Two struts carry a search coil out from a satellite's side. This part joins them at the tip and holds the coil. Two a year.

Datum: the point where the struts' axes cross; x outward, z up.
- The upper strut is horizontal. Its end, 49.3 mm in diameter, stops at x = -54.
- The lower strut rises outward at 39 degrees. Its end, 39.3 mm in diameter, stops 81 mm before the crossing. It is a tube, and its other end is closed.
- Both are to be bonded over 44 mm with a 0.1 mm glue line, and secured by M5 screws from both sides.
- The coil's hub, about 1 kg, seats on a vertical face at x = 22, with two M5 screws 38 mm apart, level, at z = -20.
- Its leads go from that face, at z = 0, into the upper strut.
- Launch brings 8.5 g. Mass here lowers the arm's frequency: at most 1.1 kg.

At 8.5 g the coil pulls with only 83 N, so mass decides the shape, not strength. A solid block round both sockets would weigh about 1.5 kg. I hollow it from one side, which leaves 4 mm walls, and it comes to about 0.9 kg.

It is milled from 6061 on its side, 60 wide, so that outline and pocket are cut from the same direction. Each socket then has a set-up of its own, since the two axes differ by 39 degrees. The sockets are bored 49.5 and 39.5 and 44 deep, for the glue line, with about 5 mm of metal round them at the thinnest. M5 threads in both cheeks take the securing screws.

A blind lower socket would shut air into the lower strut; in vacuum it would push on the joint with about 120 N, which the bond bears, and seep out slowly. So a 2 mm hole on that socket's axis, drilled in the socket's own set-up, vents the strut through the 17 mm of metal between the socket's floor and the pocket. It must be kept free of glue.

The end wall stays 19 thick, because the hub's M5 threads need 13 and their core holes run a little deeper. A 12 hole leads the wires from the end face into the upper socket.

CAD program (CadQuery, mm):

```python
"""Search coil fitting. x is the distance from the satellite's spin axis, z the height above its panels' lower edge; the struts' axes cross at x = 1368, z = 490."""

from math import cos, radians, sin, tan
import cadquery as cq

PITCH = {3: 0.5, 4: 0.7, 5: 0.8, 6: 1, 6.35: 0.907, 8: 1.25, 10: 1, 12: 1}  # M10 and M12 are fine threads, 6.35 is 1/4-28 UNF
POCKET_R = 9
PORT_Z = 490
UPPER_D = 50
LOWER_D = 40
SOCKET = 44
SOCKET_WALL = 5
SOCKET_UNDER = 0.5
APEX_R, V_ANGLE, TIP_MOUTH, TIP_W = 1368, 39, 1270, 60
TIP_WALL = 4  # the fitting is hollowed from its +y side
LOWER_TOP = 125
SHOE_RIB = (14, 6)
COIL_TIP = 1390
TIP_RIBS = (14, 40)
LEAD_HOLE = 12
HUB_Z = 470
HUB_SCREWS = 38


def polar(r, angle, y=0):
    """The point r out and y across, turned by angle."""
    a = radians(angle)
    return r * cos(a) - y * sin(a), r * sin(a) + y * cos(a)


def facing(point, way):
    """A place on a face that looks along way."""
    return cq.Plane(origin=point, normal=way)


def drill(body, places, d, depth):
    for place in places:
        body = body.cut(cq.Workplane(place).circle(d / 2).extrude(-depth))
    return body


def tap(body, places, m, depth):
    """A thread, and its core hole three pitches deeper."""
    body = drill(body, places, m, depth)
    return drill(body, places, m - PITCH[m], depth + 3 * PITCH[m])


def nearest(body, *points):
    """The edges across the fitting that lie nearest to the points (x, z)."""
    across = body.edges("|Y")
    return [across.edges(cq.selectors.NearestToPointSelector((x, 0, z))).val() for x, z in points]


UPPER_HALF, LOWER_HALF = UPPER_D / 2 + SOCKET_WALL, LOWER_D / 2 + SOCKET_WALL
SLOPE = (cos(radians(V_ANGLE)), 0, sin(radians(V_ANGLE)))


def on_diagonal(back, up=0):
    """(radius, height) of the point that lies back from the apex along the lower strut, and up from its axis."""
    x, z = polar(-back, V_ANGLE, up)
    return APEX_R + x, PORT_Z + z


def diagonal_at(height, up):
    """Where the line that lies up from the lower strut's axis has that height."""
    x, z = on_diagonal(0, up)
    return x + (height - z) / tan(radians(V_ANGLE)), height


def diagonal_over(r, up):
    """Where that line has that radius."""
    x, z = on_diagonal(0, up)
    return r, z + (r - x) * tan(radians(V_ANGLE))


def strut_socket(body, x, z, way, d, width, pins=(SOCKET / 2,)):
    """The bonded seat of a strut, with threads in each cheek for the screws that pin it."""
    mouth = cq.Vector(x, 0, z)
    body = drill(body, [facing(mouth, way)], d - SOCKET_UNDER, SOCKET)
    cheeks = [mouth - cq.Vector(*way) * depth + cq.Vector(0, width / 2, 0) for depth in pins]
    return drill(body, [facing(point, (0, 1, 0)) for point in cheeks], 5, width)


def tip_fitting(nose, pocket, far, rib, hollows=()):
    """Joins both struts. nose and pocket are the outer ends of its outline and its pocket, from below; far is the pocket's side,
    rib is how far behind the mouth a rib crosses its back, and hollows are inside corners."""
    crotch, start, roof = diagonal_over(TIP_MOUTH, LOWER_HALF), TIP_MOUTH + SOCKET + TIP_WALL, PORT_Z + UPPER_HALF - TIP_WALL
    outline = [(TIP_MOUTH, PORT_Z + UPPER_HALF), crotch, on_diagonal(LOWER_TOP, LOWER_HALF), on_diagonal(LOWER_TOP, -LOWER_HALF), *nose]
    fitting = (
        cq.Workplane("XZ")
        .polyline(outline).close()
        .extrude(TIP_W / 2, both=True)
    )
    fitting = fitting.union(
        cq.Workplane("XZ")
        .moveTo(TIP_MOUTH + rib, PORT_Z + UPPER_HALF - 2)
        .circle(SHOE_RIB[1])
        .extrude(TIP_W / 2, both=True)
    )
    rib_feet = [(TIP_MOUTH + rib + s * SHOE_RIB[1], PORT_Z + UPPER_HALF) for s in (-1, 1)]
    fitting = fitting.newObject(nearest(fitting, crotch, *hollows, *rib_feet)).fillet(POCKET_R)

    bay = (
        cq.Workplane("XZ", origin=(0, far * TIP_WALL, 0))
        .polyline([(start, roof), diagonal_over(start, TIP_WALL - LOWER_HALF), *pocket, (pocket[-1][0], roof)]).close()
        .extrude(TIP_W / 2, both=True)
        .edges("|Y").fillet(POCKET_R)
    )
    fitting = fitting.cut(bay)
    fitting = strut_socket(fitting, TIP_MOUTH, PORT_Z, (-1, 0, 0), UPPER_D, TIP_W)
    return strut_socket(fitting, *on_diagonal(LOWER_TOP), tuple(-v for v in SLOPE), LOWER_D, TIP_W)


def make_search_coil_fitting():
    low = HUB_Z - 25
    throat = diagonal_at(low, -LOWER_HALF)
    pocket = [diagonal_at(low + TIP_WALL, TIP_WALL - LOWER_HALF), (COIL_TIP - 19, low + TIP_WALL)]
    fitting = tip_fitting([throat, (COIL_TIP, low), (COIL_TIP, PORT_Z + UPPER_HALF)], pocket, 1, TIP_RIBS[1], [throat])
    fitting = drill(fitting, [facing((COIL_TIP, 0, PORT_Z), (1, 0, 0))], LEAD_HOLE, COIL_TIP - TIP_MOUTH - SOCKET)
    x, z = on_diagonal(LOWER_TOP)
    fitting = drill(fitting, [facing((x, 0, z), tuple(-v for v in SLOPE))], 2, SOCKET + 20)  # vents the lower strut into the pocket
    return tap(fitting, [facing((COIL_TIP, s * HUB_SCREWS / 2, HUB_Z), (1, 0, 0)) for s in (-1, 1)], 5, 13)


result = make_search_coil_fitting()
```
